Two of these pipes go into each gas changeover panel, one from each cylinder's shut-off valve to a central tee, so 2,000 are needed a year. The tee's and the valve's port faces are 93 mm apart on one axis, 20 mm in front of a flat plate, and both ports are 1/4 NPT female, taped and made up 9.3 mm deep; the pipe goes into the tee first, then the valve is screwed onto it and turned up to one turn (1.4 mm) further until its base is parallel to the plate, without disturbing the joint at the tee. The pipe carries high-purity nitrogen or argon at 207 bar, with proof at 310 bar, between -40 and +74 °C, and should not throttle the flow, for which the valve's narrowest drilling is 3 mm across.

The length follows from the port faces: 93 + 2 × 9.3 = 111.6 mm. Each end has 11.5 mm of taper thread, enough for the normal make-up and the extra turn that squares the valve.

Each joint has its own place for a spanner. Two flats, 12 mm apart and 15 mm long, start 4.2 mm from the tee's face. A hexagon of 21 mm across flats stands 4.4 mm from the valve. Held there while the valve is tightened, the tube passes no torque on to the tee, and the hexagon can be gripped at every 60 degrees.

The 7 mm bore has over five times the area of the valve's 3 mm way. At the thread's root, about 11 mm across at the pipe's end, proof pressure gives 31 × (11² + 7²) / (11² - 7²) = 73 MPa, which 316L carries.

I turn the tube and its hexagon's blank in one piece from bar or heavy tube, so there is no weld, then mill the flats and electropolish it.

CAD program (FreeCAD, mm):

```python
"""Long tube."""

import math

import FreeCAD as App
import Part
from FreeCAD import Vector

VALVE_X = 140
NPT_D = 13.72
NPT_PITCH = 1.411
NPT_LEAD = 1.2
NPT_HAND_TIGHT, NPT_TURNS = 5.8, 2.5  # and so many turns with the spanner
NPT_ENGAGED = round(NPT_HAND_TIGHT + NPT_TURNS * NPT_PITCH, 1)
TEE_RUN = 52
PIPE_BORE, FLATS_AF, FLATS_L = 7, 12, 15
TUBE_HEX, TUBE_HEX_L, TUBE_HEX_BEVEL, TUBE_STUD, TUBE_FLATS_AT = 21, 6.5, 1, 13.7, 21
VALVE_D = 42


def rod(d, z0, z1, top=None):
    """A round feature on the axis; with top it tapers to that diameter."""
    if top is None:
        return Part.makeCylinder(d / 2, z1 - z0, Vector(0, 0, z0))
    return Part.makeCone(d / 2, top / 2, z1 - z0, Vector(0, 0, z0))


def hexagon(af, z0, z1):
    r = af / 2 / math.cos(math.radians(30))
    angles = [math.radians(60 * i) for i in range(6)]
    points = [Vector(r * math.cos(a), r * math.sin(a), z0) for a in angles]
    section = Part.Face(Part.makePolygon(points + points[:1]))
    return section.extrude(Vector(0, 0, z1 - z0))


def flats(af, z0, z1, size=60):
    """Two spanner flats that face along x."""
    return [Part.makeBox(size, size, z1 - z0, Vector(x, -size / 2, z0)) for x in (-af / 2 - size, af / 2)]


TUBE_X = TEE_RUN / 2 - NPT_ENGAGED
TUBE_L = VALVE_X - VALVE_D / 2 + NPT_ENGAGED - TUBE_X

shoulder = TUBE_L - TUBE_STUD
tube = rod(TUBE_HEX, shoulder - TUBE_HEX_L, shoulder - TUBE_HEX_L + TUBE_HEX_BEVEL, top=TUBE_HEX + 4 * TUBE_HEX_BEVEL)
tube = tube.multiFuse([
    rod(TUBE_HEX + 4 * TUBE_HEX_BEVEL, shoulder - TUBE_HEX_L + TUBE_HEX_BEVEL, shoulder - TUBE_HEX_BEVEL),
    rod(TUBE_HEX + 4 * TUBE_HEX_BEVEL, shoulder - TUBE_HEX_BEVEL, shoulder, top=TUBE_HEX),
])
tube = tube.common(hexagon(TUBE_HEX, 0, TUBE_L))

pipe = rod(NPT_D, 0, TUBE_L)
pipe = pipe.makeChamfer(NPT_LEAD, [e for e in pipe.Edges if isinstance(e.Curve, Part.Circle)])
tube = tube.fuse(pipe).removeSplitter()

tube = tube.cut(flats(FLATS_AF, TUBE_FLATS_AT - FLATS_L / 2, TUBE_FLATS_AT + FLATS_L / 2))
tube = tube.cut(rod(PIPE_BORE, -1, TUBE_L + 1))

result = tube
Part.show(result)
```
